A wafer cassette enters its rotor through this front ring, up to 2.5 mm off line, and the ring ties the cage together at 2,800 rpm, when the cassette presses some 450 N on it toward −y. From the axis, with +y toward the cassette's open side, the way between the rails spans x ±91 and y −94.5 to 59 mm; behind the ring end four rails with 12 × 3 mm tenons, 1.5 mm long, at (±92.5, 49) and (±34.5, −107.5), two hollow 12 mm rods at (±56, 97), and two 8 mm rods that lie flat against it, while a lug with M4 threads is screwed on at (±6, 117). The rails reach a radius of 129 mm and the bowl's 285 mm bore needs 8 mm of clearance; the ring must allow balancing, shed nothing into pure water, and is needed 200 times a year.

Any step at the mouth would catch the cassette, so the opening follows the way between the rails exactly, with a flat sill at y −94.5. Elsewhere it is a round 208 mm bore. A 30° lead-in, 4.4 mm deep, widens the mouth by 4.4 × tan 30° = 2.5 mm on every side, as much as the cassette may be off.

The ring is laser-cut from 6 mm 316L plate, then milled, and can be electropolished after welding. Seats 1.6 mm deep take the rails' tenons, and blind 12.1 mm holes the hollow rods, so the cage locates itself for the welder and the rods stay closed. Lead-in and rail seats together use the full 6 mm.

At 264 mm outside it covers the rails and leaves 10.5 mm to the bowl. Its rim runs at 0.132 × 293 = 38.7 m/s, which stresses a plain ring with 8,000 × 38.7² = 12 MPa. The lug's screws are countersunk, and four holes of 4 to 8 mm near the rim trim the balance.

The model, in CadQuery:

```python
"""Rotor ring. It sits on the rails' tenons and the tie rods' ends. Its lead-in takes a cassette that is 2.5 off any way."""

import math
import cadquery as cq

CLEAR = {3: 3.4, 4: 4.5, 5: 5.5, 6: 6.6, 8: 9}
SUNK_HEAD = {3: 6.72, 4: 8.96}
EDGE_BREAK = 1
ROTOR_D = 264
ROTOR_BORE = 208
ROTOR_T = 6
BALANCE_HOLES = [(99, 76, 4), (82, 94, 7), (66, 95, 5)]
RING_BALANCE_HOLES = [(-113, 46, 8)]
RAIL_X = 94
RAIL_Y = 62
RAIL_LIP = 14
RAIL_T = 3
FOOT_RAIL_AT = (33, -94.5)  # for feet up to 94 across
NEST_LEAD_IN, NEST_LEAD_ANGLE = 4.4, 30  # its depth, and its slope to the axis
TENON_L = 1.5
RAIL_TENON_AT = 13
MORTISE = (11.4, 3.1)
MORTISE_DEPTH = 1.6
TIE_D = 12
TIE_AT = (56, 97)
LUG_SCREW_Y = 117
LUG_SCREW_PITCH = 12
LUG_SCREW_AT = [(side * LUG_SCREW_PITCH / 2, LUG_SCREW_Y) for side in (-1, 1)]
ROD_PLAY = 0.1

TIES_AT = [(side * TIE_AT[0], TIE_AT[1]) for side in (1, -1)]


def cassette_way():
    """Flush with the four rails, so that the cassette's flanges and feet meet no step"""
    side = [(FOOT_RAIL_AT[0] + RAIL_LIP + RAIL_T, FOOT_RAIL_AT[1]), (RAIL_X - RAIL_T, 0), (RAIL_X - RAIL_T, RAIL_Y - RAIL_T)]
    points = side + [(-x, y) for x, y in side[::-1]]
    wire = cq.Wire.makePolygon([cq.Vector(x, y, 0) for x, y in points], close=True)
    return cq.Workplane("XY").newObject([wire.fillet2D(RAIL_T, wire.Vertices())]).toPending()


def ring_bore():
    """Round, but for the sill in front of the foot rails"""
    sill_y = FOOT_RAIL_AT[1]
    sill_x = math.sqrt((ROTOR_BORE / 2) ** 2 - sill_y**2)
    return cq.Workplane("XY").moveTo(sill_x, sill_y).threePointArc((0, ROTOR_BORE / 2), (-sill_x, sill_y)).close()


def mortises():
    """For the tenons of the four rails"""
    places = [
        (side * x, y - RAIL_TENON_AT)
        for x, y in ((RAIL_X - RAIL_T / 2, RAIL_Y), (FOOT_RAIL_AT[0] + RAIL_T / 2, FOOT_RAIL_AT[1]))
        for side in (1, -1)
    ]
    length, width = MORTISE
    return cq.Workplane("XY", origin=(0, 0, -ROTOR_T)).pushPoints(places).slot2D(length + width, width, 90)


lead_in = cassette_way().extrude(NEST_LEAD_IN, taper=-NEST_LEAD_ANGLE).translate((0, 0, -NEST_LEAD_IN))
tie_sockets = (
    cq.Workplane("XY", origin=(0, 0, -ROTOR_T))
    .pushPoints(TIES_AT)
    .circle((TIE_D + ROD_PLAY) / 2)
    .extrude(TENON_L)
)

part = (
    cq.Workplane("XY")
    .circle(ROTOR_D / 2)
    .extrude(-ROTOR_T)
    .cut(ring_bore().extrude(-ROTOR_T))
    .faces(">Z")
    .edges()
    .chamfer(EDGE_BREAK)
    .cut(cassette_way().extrude(-ROTOR_T))
    .cut(lead_in)
    .cut(mortises().extrude(MORTISE_DEPTH))
    .cut(tie_sockets)
)
for x, y, d in BALANCE_HOLES + RING_BALANCE_HOLES:
    part = part.pushPoints([(x, y)]).hole(d)
part = part.pushPoints(LUG_SCREW_AT).cskHole(CLEAR[4], SUNK_HEAD[4], 90)

result = part
```
